- Leads fluid from the head of an immersed pump down past its stages to a plug-in nose below.
- Datum: the pump's axis x 0, the top of its uppermost stage z 0.
- Pump head: 60 across, with a side socket of 22.1 bore at z 52. The socket's floor is 24 from the axis.
- Nose: a socket of 22.1 bore, open upward, on a vertical axis 83 from the pump's. Its floor is at z −120.6.
- Between them, flanges 136 across surround the pump's axis and must not be touched.
- The pump is lifted out through a slot 32 wide, which ends 99 from the axis.
- Flow 25 L/min at 0.95 MPa. The nose is pushed up with 585 N.
- Immersed, −20 to 40 °C, no rust.
- One per machine, 400 a year.

Two sockets at right angles call for a single bent tube. An elbow fitting would add two joints under pressure and would have to pass the slot as well.

The sockets fix the outside at 22. I choose a 1.5 wall in 304, which leaves a 19 bore and 1.5 m/s at 25 L/min.

The load that counts is the push on the nose, not the pressure. 585 N acts 53 outside the head's skin, which makes 31,000 N mm. The tube's modulus is 464 mm³, so the stress at the weld is 67 MPa. Pressure adds only 0.95 x 9.5 / 1.5 = 6 MPa.

The bend has a radius of 33, one and a half diameters. It leaves 26 of straight tube toward the head and 140 toward the nose. The short end is trimmed after bending. The downward run passes the flanges with 4 to spare, and the slot with 5 on each side.

CAD program (build123d, mm):

```python
"""Pump leg. A bent tube without branch holes. Its origin is the middle of its end in the pump head, at x -24, z 52 from the brief's datum; the nose lies toward -x."""

from math import cos, radians, sin
from build123d import *

X, Y, Z = Vector(1, 0, 0), Vector(0, 1, 0), Vector(0, 0, 1)
CUT, UPRIGHT = Mode.SUBTRACT, (Align.CENTER, Align.CENTER, Align.MIN)
T_SKIN = 1.21
T_TANK = 1.52
T_BOX = 1.9
T_FRAME = 2.28
T_PLATE = 4.76
T_HEAVY = 6.35
LENGTH = 1080
REAR = -LENGTH / 2
WALL_OUT = REAR + T_SKIN
WALL_IN = WALL_OUT + T_BOX
SHELF_Z = 730
GAUGE_AT = (-159, 666)
SUB_Z = (225, 620.4)
MAIN_Z = (290, 562)
LID_GASKET = (3, 2.5)
PUMP_GASKET = (2, 1.6)
RIM_TOP = SUB_Z[1] + T_HEAVY
LID_Z = RIM_TOP + LID_GASKET[1]
LID_TOP = LID_Z + T_PLATE
PUMP_AT = (-250, 30)
TRANSFER_AT = (-25, 75)
TRANSFER_SPOUT_X = -125
PUMP_Z = LID_TOP + PUMP_GASKET[1]
STAGE_TOP = -220
HEAD_PORT_Z = 52
HEAD_SEAT = 24
PUMP_LEG = 83
SOCKET_AT = (PUMP_AT[0] - PUMP_LEG, PUMP_AT[1])
NOSE_SEAT = 18
NOSE_TIP = MAIN_Z[0] - 13
TRANSFER_SPOUT_Z = PUMP_Z + 50
TRANSFER_SEAT = 24
T_FOIL = 0.61
RIDGE_H = 1.52
T_COVER = 3.04
PLATE_PITCH = T_FOIL + RIDGE_H
PORT_X = 32
PORT_Y = 160
SOCKET = 12
EVAPORATOR_AT, EVAPORATOR_PLATES = (-55, -103, 422), 35
CONDENSER_AT, CONDENSER_PLATES = (130, 110, 350), 25
SHORT_STUB, LONG_STUB = 22, 56
CONDENSER_FACE = CONDENSER_AT[0] + CONDENSER_PLATES * PLATE_PITCH + T_COVER
DISCHARGE_Z, INJECTION_Z, SUCTION_Z, SPUD_X, UNION_SEAT = 635, 545, 450, 205, 185
DISCHARGE_TEE, LOOP_X, DROP_X = Vector(325, 70, 706), (118, 410), 265
GAS, LIQUID, INJECTION, SUCTION, CAPILLARY = (19.05, 1.2), (12.7, 1), (6.35, 0.8), (28.58, 1.5), (2.5, 0.7)  # diameter, wall
TEE_SEAT = 12
VALVE_SEAT = 22
VALVE_NECK = 18
MOUTH = 10
VALVE_TAIL = 9.52
SADDLE_FLOOR, SUCTION_X = 2, (96, 228)  # from a line's skin to the floor of a saddle's socket; the suction loop's two ends
VALVE_X, VALVE_Y, COOLING_Z, LIQUID_TEE_X, INJECTION_X = 135, -70, 330, 205, 180
CLIP_BAND, CLIP_LINING, CLIP_REACH = 0.6, 1.4, 9  # DIN 3016; the reach counts from the pipe's skin to the screw
CLIP_WALL = CLIP_BAND + CLIP_LINING
RISER_X, DRYER_D, DRYER_L = 245, 58, 140
DRYER_AT = (CONDENSER_FACE + T_FRAME + CLIP_WALL + DRYER_D / 2, CONDENSER_AT[1] - CLIP_REACH - DRYER_D / 2, 330)
VALVE_PLATE_Y = VALVE_Y - LIQUID[0] / 2 - CLIP_WALL
INJECTION_Y = VALVE_PLATE_Y + CLIP_WALL + VALVE_NECK / 2
COIL_X = 440
COIL_PITCH = 3
COIL_TURNS = 4
WRAP_LIFT = 5
TAP_Z = {"switch": 250, "sensor": 295, "water": 340, "gauge": 385}
TAP_WAY = Vector(cos(radians(30)), sin(radians(30)), 0)
FLUID, WATER, DRAIN, SMALL, PURGE = (22, 1.5), (16, 1), (12, 1), (10, 1), (6.35, 0.9)
LOW_PORT, HIGH_PORT = EVAPORATOR_AT[2] - PORT_Y, EVAPORATOR_AT[2] + PORT_Y
COLD_Y, WARM_Y, RETURN_Y, OUTLET_Y = EVAPORATOR_AT[1] - PORT_X, EVAPORATOR_AT[1] + PORT_X, -78, PUMP_AT[1]
WATER_Z, WATER_HIGH = CONDENSER_AT[2] - PORT_Y, CONDENSER_AT[2] + PORT_Y
HOT_Y, WATER_IN_Y, WATER_OUT_Y, WATER_X = CONDENSER_AT[1] + PORT_X, CONDENSER_AT[1] - PORT_X, 10, 87
WATER_VALVE_L = 60
STACK_X = -490
ELBOW_SEAT = 20
RISER_L = 90
INLINE_L = 80
BLOCK = 50
INLINE_Z = LOW_PORT + ELBOW_SEAT + RISER_L
BLOCK_Z = INLINE_Z + INLINE_L + RISER_L - SOCKET + BLOCK / 2
MAIN_DRAIN, MAIN_DRAIN_Z, PURGE_Z = (-370, -136), 246, 770
DRAINS = [(MAIN_DRAIN[1], MAIN_DRAIN_Z), (125, 240)]  # of the main tank and the sub-tank: y, z
BULKHEAD_SEAT = WALL_IN + 10
RELIEF_OUT = 23
RELIEF_SOCKET = 12
EVAPORATOR_BACK = EVAPORATOR_AT[0] - T_COVER - SHORT_STUB + SOCKET
EVAPORATOR_FRONT = EVAPORATOR_AT[0] + EVAPORATOR_PLATES * PLATE_PITCH + T_COVER + LONG_STUB - SOCKET
CONDENSER_FRONT = CONDENSER_FACE + SHORT_STUB - SOCKET
COIL_Y = GAUGE_AT[0] + COIL_TURNS * COIL_PITCH
CAPILLARY_SEAT = LIQUID[0] / 2 + SADDLE_FLOOR
PURGE_VALVE_Z = BLOCK_Z + BLOCK / 2 + 60
CAPILLARY_X, CAPILLARY_Y, CAPILLARY_Z = CONDENSER_FACE + WRAP_LIFT, 112, SHELF_Z - T_BOX - WRAP_LIFT
ROUTE = {
    "discharge loop": [(UNION_SEAT, 0, DISCHARGE_Z), (LOOP_X[0], 0, DISCHARGE_Z), (LOOP_X[0], 120, DISCHARGE_Z), DISCHARGE_TEE - X * 60, DISCHARGE_TEE - X * TEE_SEAT],
    "discharge": [DISCHARGE_TEE + X * TEE_SEAT, (LOOP_X[1], DISCHARGE_TEE.Y, DISCHARGE_TEE.Z), (LOOP_X[1], 188, 690), (DROP_X, HOT_Y, 675), (DROP_X, HOT_Y, WATER_HIGH), (CONDENSER_FRONT, HOT_Y, WATER_HIGH)],
    "bypass": [DISCHARGE_TEE - Y * TEE_SEAT, DISCHARGE_TEE - Y * 150, (260, -165, 680), (VALVE_X, -165, DISCHARGE_Z), (VALVE_X, VALVE_Y - VALVE_SEAT, DISCHARGE_Z)],
    "liquid riser": [(CONDENSER_FRONT, HOT_Y, WATER_Z), (RISER_X, HOT_Y, WATER_Z), (RISER_X, HOT_Y, 455), (*DRYER_AT[:2], 455), (*DRYER_AT[:2], DRYER_AT[2] + DRYER_L / 2)],
    "liquid": [(*DRYER_AT[:2], DRYER_AT[2] - DRYER_L / 2), (*DRYER_AT[:2], 205), (LIQUID_TEE_X, 0, 205), (LIQUID_TEE_X, 0, COOLING_Z - TEE_SEAT)],
    "cooling": [(VALVE_X, 0, COOLING_Z - VALVE_SEAT), (VALVE_X, 0, LOW_PORT), (VALVE_X, VALVE_Y + TEE_SEAT, LOW_PORT)],
    "feed": [(VALVE_X, VALVE_Y - TEE_SEAT, LOW_PORT), (VALVE_X, COLD_Y, LOW_PORT), (EVAPORATOR_FRONT, COLD_Y, LOW_PORT)],
    "injection feed": [(LIQUID_TEE_X, 0, COOLING_Z + TEE_SEAT), (LIQUID_TEE_X, 0, 380), (INJECTION_X, INJECTION_Y, 380), (INJECTION_X, INJECTION_Y, INJECTION_Z - VALVE_SEAT)],
    "injection": [(INJECTION_X, INJECTION_Y + VALVE_SEAT, INJECTION_Z), (INJECTION_X, -15, INJECTION_Z), (INJECTION_X, -15, 590), (INJECTION_X, 75, 590), (95, 75, 590),
                  (95, 75, INJECTION_Z), (95, 0, INJECTION_Z), (SPUD_X + MOUTH, 0, INJECTION_Z)],
    "suction": [(EVAPORATOR_FRONT, COLD_Y, HIGH_PORT), *((SUCTION_X[1], COLD_Y, z) for z in (HIGH_PORT, SUCTION_Z)), *((SUCTION_X[0], y, SUCTION_Z) for y in (COLD_Y, 0)), (UNION_SEAT, 0, SUCTION_Z)],
    "water capillary": [(RISER_X, HOT_Y + CAPILLARY_SEAT, TAP_Z["water"]), (RISER_X, 176, TAP_Z["water"]), (WATER_X, 176, TAP_Z["water"]), (WATER_X, WATER_IN_Y + 62, TAP_Z["water"])],
    "gauge capillary": [(RISER_X - CAPILLARY_SEAT, HOT_Y, TAP_Z["gauge"]), (CAPILLARY_X, HOT_Y, TAP_Z["gauge"]), (CAPILLARY_X, HOT_Y, 455), (CAPILLARY_X, CAPILLARY_Y, 490), (CAPILLARY_X, CAPILLARY_Y, 550),
                        (205, 150, CAPILLARY_Z), (235, -100, CAPILLARY_Z), (405, COIL_Y, CAPILLARY_Z), (405, COIL_Y, GAUGE_AT[1]), (COIL_X, COIL_Y, GAUGE_AT[1])],
    "water out": [(WATER_X, WATER_IN_Y, TAP_Z["water"] - WATER_VALVE_L / 2), (WATER_X, WATER_IN_Y, 270), (WATER_X, WATER_OUT_Y, WATER_Z), (BULKHEAD_SEAT, WATER_OUT_Y, WATER_Z)],
    # The fluid passes under the main tank and enters the evaporator at the top, against the refrigerant
    "return": [(STACK_X + ELBOW_SEAT, RETURN_Y, LOW_PORT), (-300, RETURN_Y, LOW_PORT), (-202, 20, LOW_PORT), (-40, 20, LOW_PORT), (-40, 20, HIGH_PORT),
               (-160, 36, HIGH_PORT), (-160, WARM_Y, HIGH_PORT), (EVAPORATOR_BACK, WARM_Y, HIGH_PORT)],
    "pump leg": [*((PUMP_AT[0] - r, PUMP_AT[1], PUMP_Z + STAGE_TOP + HEAD_PORT_Z) for r in (HEAD_SEAT, PUMP_LEG)), (*SOCKET_AT, NOSE_TIP + NOSE_SEAT)],
    "transfer spout": [(TRANSFER_AT[0] - TRANSFER_SEAT, TRANSFER_AT[1], TRANSFER_SPOUT_Z), (TRANSFER_SPOUT_X, TRANSFER_AT[1], TRANSFER_SPOUT_Z), (TRANSFER_SPOUT_X, TRANSFER_AT[1], 552)],
    "main drain": [(*MAIN_DRAIN, MAIN_Z[0] + T_TANK), (*MAIN_DRAIN, MAIN_DRAIN_Z), (BULKHEAD_SEAT, *DRAINS[0])],
    "purge": [(STACK_X, OUTLET_Y, PURGE_VALVE_Z + 25), (STACK_X, OUTLET_Y, PURGE_Z), (BULKHEAD_SEAT, OUTLET_Y, PURGE_Z)],
    "relief": [(STACK_X + BLOCK / 2 + RELIEF_OUT, y, BLOCK_Z + z) for y, z in ((OUTLET_Y, RELIEF_SOCKET), (OUTLET_Y, BLOCK), (RETURN_Y, BLOCK), (RETURN_Y, RELIEF_SOCKET))],
}
BEND_R = {SUCTION: 43, GAS: 38, LIQUID: 25, INJECTION: 15, CAPILLARY: 12, FLUID: 33, WATER: 32, DRAIN: 24, SMALL: 20, PURGE: 15}
SADDLES = {  # the line, the branch's tail, the bore, the body's diameter, and the height of its foot over the line's axis
    "Liquid saddle": (LIQUID, INJECTION[0], 4, 16, 2), "Capillary saddle": (LIQUID, CAPILLARY[0], 1.8, 12, 4.5), "Gas saddle": (GAS, VALVE_TAIL, 7.5, 20, 5),
    "Sensor saddle": (SUCTION, INJECTION[0], 4, 20, 12), "Service saddle": (SUCTION, VALVE_TAIL, 7.5, 20, 12),
}
TAPS = {  # the route, the saddle, where on the line's axis, the way the branch looks, and the way the line runs
    "low sensor": ("suction", "Sensor saddle", Vector(SUCTION_X[0], COLD_Y / 2, SUCTION_Z), Z, Y),
    "low service": ("suction", "Service saddle", Vector(sum(SUCTION_X) / 2, COLD_Y, SUCTION_Z), -Y, X),
    "high service": ("discharge", "Gas saddle", Vector(DROP_X, HOT_Y, 570), Y, Z),
    "safety": ("discharge", "Gas saddle", Vector(DROP_X, HOT_Y, 615), TAP_WAY, Z),
    **{name: ("liquid riser", f"{kind} saddle", Vector(RISER_X, HOT_Y, TAP_Z[name]), way, Z)
       for name, kind, way in (("switch", "Liquid", TAP_WAY), ("sensor", "Liquid", TAP_WAY), ("water", "Capillary", Y), ("gauge", "Capillary", -X))},
}


def at(point, way=Z, across=None):
    """A place whose z runs along way and whose x runs along across."""
    way = Vector(way)
    return Plane(Vector(point), across or (Y if abs(way.X) > 0.5 and not way.Y else X if not way.X else Z), way).location


def rods(d, starts, way, length, mode=Mode.ADD):
    """Cylinders that run from each start along way."""
    with Locations(*(at(start, way) for start in starts)):
        Cylinder(d / 2, length, align=UPRIGHT, mode=mode)


def holes(d, starts, way, depth):
    rods(d, starts, way, depth, CUT)


def bent(route, tube, radius, *onward):
    """A tube (diameter, wall) swept along a route and the edges that follow it; the route's first point is the piece's origin."""
    points = [Vector(p) - Vector(route[0]) for p in route]
    with BuildLine() as path:
        FilletPolyline(*points, radius=radius)
        add(onward)
    with BuildSketch(Plane(points[0], z_dir=points[1])) as section:
        Circle(tube[0] / 2)
        Circle(tube[0] / 2 - tube[1], mode=CUT)
    sweep(section.sketch, path.line)


def branch_holes(name):
    """Diameter, place and way of each hole in a route's wall."""
    return [(SADDLES[saddle][2], point, way) for route, saddle, point, way, _ in TAPS.values() if route == name]


name = "pump leg"
tube = FLUID

with BuildPart() as pipe:
    bent(ROUTE[name], tube, BEND_R[tube])
    for d, point, way in branch_holes(name):
        holes(d, [point - Vector(ROUTE[name][0])], way, tube[0])

result = pipe.part
```
